The shaft of a 750 W servo motor, 50,000 a year. Positions are from the mounting face: + toward the driven machine, - toward the encoder.

- Output: 14 h6, ending at +40; key 5 x 5 x 25 mm centred at +25; M5 thread in the end
- Lip seal for 17 mm, from +3 to -4
- Front bearing, bore 20 mm, -7.2 to -21.2, fitted from the front
- Rotor packs and two 3 mm rings, bore 22 mm, -24.6 to -77.6, pressed on from the rear; a tab 3.9 mm wide and 1.2 mm high in the packs' bore sets their angle
- Rear bearing, bore 15 mm, -89.5 to -100.5, fixed both ways; 15 x 1 mm circlip behind it
- Encoder hub: bore 8 mm, 5 mm deep, foot at -103.5, M3 screw reaching -100.2
- Loads: 392 N across at +20, 147 N along, 7.2 N m; up to 6,000 rpm

The bearings, rotor packs and encoder hub slide on from one end or the other, so the shaft's diameter falls both ways from a 26 mm collar. The collar stops the front bearing on one side and the rotor on the other. Turning from bar suits that shape.

C45 is strong enough and can be hardened where the seal runs. The seal track is hardened, and the seats are ground.

The keyway is the weakest place. Taken as an 11 mm round, it sees 392 × 7.5/131 = 22 MPa in bending and 7,200/261 = 28 MPa in torsion.

The rotor's seat is knurled to 22.08 mm, so the packs press on. A 4 mm keyway, 1.4 mm deep and open toward the rear, guides their tabs. Behind it the shaft drops to 19 mm, whose end is the rear bearing's shoulder; a 14.3 mm groove takes the circlip. An 8 mm stub centres the encoder hub, with an M3 thread 9 mm deep.

CAD program (CadQuery, mm):

```python
"""Shaft."""

import math
import cadquery as cq

FRAME_REAR = -89.5
LEAD_IN = 0.5
PILOT_H = 3
FRONT_BEARING, REAR_BEARING = (20, 47, 14), (15, 35, 11)  # 6204 and 6202: bore, outside, width
BEARING_GRIP = 0.01
SEAL_SHAFT = 17
WAVE_SEAT_Z = -5
WAVE_H = 2.2
FRONT_BEARING_Z = WAVE_SEAT_Z - WAVE_H - FRONT_BEARING[2]  # rear faces
REAR_BEARING_Z = FRAME_REAR - REAR_BEARING[2]
SHEET = 0.5
SHEETS = 94
STACK = SHEET * SHEETS
STACK_FRONT = -27.6
STACK_REAR = STACK_FRONT - STACK
ROTOR_BORE = 22
KNURL_GRIP = 0.08
ROTOR_KEYWAY_W = 4
ROTOR_KEYWAY_DEEP = 1.4
RING_T = 3
SHAFT_D, SHAFT_TIP = 14, 40
KEY_W = 5
KEY_L = 25
KEY_DEEP = 3
KEY_Z = 25
KEYWAY_W = KEY_W - 0.02  # P9
END_THREAD, END_TAP, END_DRILL = 5, 12, 15
STUB_D, STUB_Z, SHAFT_END = 8, -103.5, -108
SHAFT_STEPS = [  # diameter, and where it ends toward the rear
    (SHAFT_D, PILOT_H + 1),
    (SEAL_SHAFT, WAVE_SEAT_Z - 1),
    (FRONT_BEARING[0] + BEARING_GRIP, FRONT_BEARING_Z),
    (26, STACK_FRONT + RING_T),
    (ROTOR_BORE + KNURL_GRIP, STACK_REAR - RING_T - 1),  # a straight knurl, drawn plain over its crests
    (19, FRAME_REAR),
    (REAR_BEARING[0] + BEARING_GRIP, STUB_Z),
    (STUB_D - 0.02, SHAFT_END),
]
CLIP_GROOVE_D = 14.3
CLIP_GROOVE_W = 1.1
STUB_TAP, STUB_DRILL = 9, 11.5


def lean(depth, draft):
    return abs(depth) * math.tan(math.radians(draft))


def turned(points):
    """A half section through the axis, from (radius, z), revolved about Z."""
    return cq.Workplane("XZ").polyline(points).close().revolve(360, (0, 0), (0, 1))


def drilled(z, way, d, depth, tap_d, tap_depth):
    """A hole from z toward way (1 or -1), with a 140 degree point; a thread stands at its major diameter."""
    points = [
        (0, 0),
        (tap_d / 2, 0),
        (tap_d / 2, tap_depth),
        (d / 2, tap_depth),
        (d / 2, depth),
        (0, depth + lean(d / 2, 20)),
    ]
    return turned([(r, z + way * h) for r, h in points])


def shaft_outline():
    """From the tip to the rear end; every step has a lead-in on its outer corner."""
    points, front = [], SHAFT_TIP
    largest = max(range(len(SHAFT_STEPS)), key=lambda k: SHAFT_STEPS[k][0])
    for k, (d, rear) in enumerate(SHAFT_STEPS):
        r = d / 2
        points += [(r - LEAD_IN, front), (r, front - LEAD_IN)] if k <= largest else [(r, front)]
        points += [(r, rear + LEAD_IN), (r - LEAD_IN, rear)] if k >= largest else [(r, rear)]
        front = rear
    return points


def rotor_keyway():
    """The middles of its round ends."""
    return STACK_FRONT + 0.3, SHAFT_STEPS[4][1] - 0.5


shaft = turned([(0, SHAFT_TIP), *shaft_outline(), (0, SHAFT_END)])

clip_groove = (
    cq.Workplane("XY", origin=(0, 0, REAR_BEARING_Z))
    .circle(REAR_BEARING[0])
    .circle(CLIP_GROOVE_D / 2)
    .extrude(-CLIP_GROOVE_W)
)
shaft = shaft.cut(clip_groove)

keyway = (
    cq.Workplane("YZ", origin=(SHAFT_D / 2 - KEY_DEEP, 0, KEY_Z))
    .slot2D(KEY_L, KEYWAY_W, 90)
    .extrude(KEY_DEEP + 1)
)
shaft = shaft.cut(keyway)

# it clocks both packs, and is open toward the rear
keyway_front, keyway_rear = rotor_keyway()
keyway = (
    cq.Workplane("YZ", origin=(ROTOR_BORE / 2 - ROTOR_KEYWAY_DEEP, 0, (keyway_front + keyway_rear) / 2))
    .slot2D(keyway_front - keyway_rear + ROTOR_KEYWAY_W, ROTOR_KEYWAY_W, 90)
    .extrude(ROTOR_KEYWAY_DEEP + 1)
)
shaft = shaft.cut(keyway)

shaft = shaft.cut(drilled(SHAFT_TIP, -1, 4.2, END_DRILL, END_THREAD, END_TAP))
shaft = shaft.cut(drilled(SHAFT_END, 1, 2.5, STUB_DRILL, 3, STUB_TAP))
for z, way, d in ((SHAFT_TIP, -1, END_THREAD + 1.5), (SHAFT_END, 1, 4)):  # 60 degree centres
    shaft = shaft.cut(turned([(0, z), (d / 2, z), (0, z + way * lean(d / 2, 60))]))

result = shaft
```
